- Carries one lift motor on the end block of a drone's arm; 960 a year.
- Datum: motor axis, x outward along the arm.
- Motor: four M5 threads, 9 mm deep, on a 50 mm circle at 45°. Its shaft end needs a hole at least 20 mm across.
- Block: 102 × 100 mm, x -46 to 56, flat. Through bolts M5 at x -40 and 50, y ±42. A flush M5 screw lies in it at (-26, 0).
- Three motor leads pass in a 20 mm rubber bush at (30, 0).
- Speed controllers hang beside the block's waist, beyond y ±24, and need the motor's air.
- Load: 235 N pulling away from the block, 14 N m of torque.
- Rain, vibration.

The motor is screwed on from the block's side, where no head may stand proud, so the screws are countersunk. An M5 head sinks 2.85 mm before it meets the 5.5 mm hole. A 4 mm plate leaves 1.15 mm under it, and an M5 × 12 then reaches 8 mm into the motor.

That thickness is ample for strength. Across the middle, holes and slots leave 52 mm of width. With the motor pulling between bolts 90 mm apart, the moment is about 3.2 N m, or 23 MPa. 6061 will do, laser-cut to the block's outline, countersunk in a jig and anodised.

A 24 mm hole clears the shaft's end, and a 5.5 mm one lies over the flush screw. Two slots, 40 × 12 mm at y ±35, lie over the controllers, so that the motor's air reaches them.

The model, in FreeCAD:

```python
"""Motor plate."""

import math
import FreeCAD as App
import Part
from FreeCAD import Vector


def sin(angle):
    return math.sin(math.radians(angle))


def cos(angle):
    return math.cos(math.radians(angle))


CLEAR = {3: 3.4, 4: 4.5, 5: 5.5, 6: 6.6}  # clearance holes
SINK_D = 11.2  # countersink for ISO 10642 M5
QUARTERS = [(1, 1), (-1, 1), (-1, -1), (1, -1)]
SIDES = (1, -1)
POD_FROM = -46
POD_TO = 56
POD_W = 100
POD_EAR = 12
POD_BOLTS = [(x, y) for x in (POD_FROM + POD_EAR / 2, POD_TO - POD_EAR / 2) for y in (-42, 42)]
POD_WINDOW_X = 30
POD_PIN_X = -26
LEAD_BUSH_D = 20
MOTOR_PLATE_T = 4
MOTOR_PCD = 50
MOTOR_SCREWS = [(sx * MOTOR_PCD / 2 * cos(45), sy * MOTOR_PCD / 2 * sin(45)) for sx, sy in QUARTERS]


def holes(d, spots):
    return [Part.makeCylinder(d / 2, MOTOR_PLATE_T + 2, Vector(x, y, -1)) for x, y in spots]


def slot(length, width, y):
    """A slot along x, right through the plate."""
    r = width / 2
    c = length / 2 - r
    z = -1
    outline = Part.Wire([
        Part.LineSegment(Vector(-c, y - r, z), Vector(c, y - r, z)).toShape(),
        Part.Arc(Vector(c, y - r, z), Vector(c + r, y, z), Vector(c, y + r, z)).toShape(),
        Part.LineSegment(Vector(c, y + r, z), Vector(-c, y + r, z)).toShape(),
        Part.Arc(Vector(-c, y + r, z), Vector(-c - r, y, z), Vector(-c, y - r, z)).toShape(),
    ])
    return Part.Face(outline).extrude(Vector(0, 0, MOTOR_PLATE_T + 2))


def countersink(x, y):
    """For an M5 countersunk head, its top flush with the plate's underside."""
    r = SINK_D / 2 + 2
    return Part.makeCone(r, 0, r, Vector(x, y, -2))


plate = Part.makeBox(POD_TO - POD_FROM, POD_W, MOTOR_PLATE_T, Vector(POD_FROM, -POD_W / 2, 0))
plate = plate.makeFillet(3, [e for e in plate.Edges if e.BoundBox.ZLength > MOTOR_PLATE_T / 2])

cuts = holes(CLEAR[5], [*POD_BOLTS, *MOTOR_SCREWS, (POD_PIN_X, 0)])
cuts += holes(LEAD_BUSH_D, [(POD_WINDOW_X, 0)])
cuts += holes(24, [(0, 0)])  # room for the shaft's end
cuts += [slot(40, 12, s * 35) for s in SIDES]  # the motor's air cools the controllers
for tool in cuts:
    plate = plate.cut(tool)
for x, y in MOTOR_SCREWS:
    plate = plate.cut(countersink(x, y))

result = plate.removeSplitter()
Part.show(result)
```
